Each motor rotor needs two end rings, 4,000 a year in all. A ring closes the channels in which the magnets lie and offers metal that can be removed to balance the finished rotor to G2.5.

It sits on a 26.04 mm steel shaft seat, in a 4 mm space against the end of the core. The magnets' ends lie between 22.1 and 27.1 mm from the axis; the ring should cover most of that height without carrying their flux. The rotor is later pushed through a 56 mm stator bore, with 54.8 mm already taken by its bandage.

It must stay tight on the shaft up to 150 °C and 3,000 rpm, without play in either direction of turning.

Steel would short-circuit the magnets at their ends, so the ring has to be non-magnetic. Brass C360 is, and it is dense, so shallow holes are enough for balancing. It also turns and drills cleanly from bar.

Brass grows more than the steel shaft: over 130 K a 26 mm bore gains about 0.03 mm on its seat. The bore is therefore 25.97 mm, 0.07 mm under the seat, and the ring is shrunk on.

An outside diameter of 52 mm covers the magnets' ends from 22.1 to 26 mm from the axis and stays inside the bandage, so it can't touch the stator when the rotor goes in. The ring fills its 4 mm space. Small chamfers, 0.4 mm in the bore and 0.3 mm outside, finish it.

CAD program (FreeCAD, mm):

```python
"""Balance ring."""

import FreeCAD as App
import Part
from FreeCAD import Vector

CORE_FIT = 0.04
BALANCE_FIT = 0.07  # the brass rings outgrow their shaft when warm, so they are shrunk on tighter than the core
CORE_BORE = 26
BALANCE_D = 52
BALANCE_T = 4


def rims(shape, diameter):
    """The circular edges of a turned shape at a diameter."""
    return [e for e in shape.Edges if isinstance(e.Curve, Part.Circle) and abs(e.Curve.Radius - diameter / 2) < 1e-5]


BALANCE_BORE = CORE_BORE + CORE_FIT - BALANCE_FIT

# closes the magnets' channels; the finished rotor is balanced to G2.5 by drilling into both rings
disc = Part.makeCylinder(BALANCE_D / 2, BALANCE_T)
disc = disc.cut(Part.makeCylinder(BALANCE_BORE / 2, BALANCE_T + 2, Vector(0, 0, -1)))
disc = disc.makeChamfer(0.4, rims(disc, BALANCE_BORE))
disc = disc.makeChamfer(0.3, rims(disc, BALANCE_D))

result = disc
Part.show(result)
```
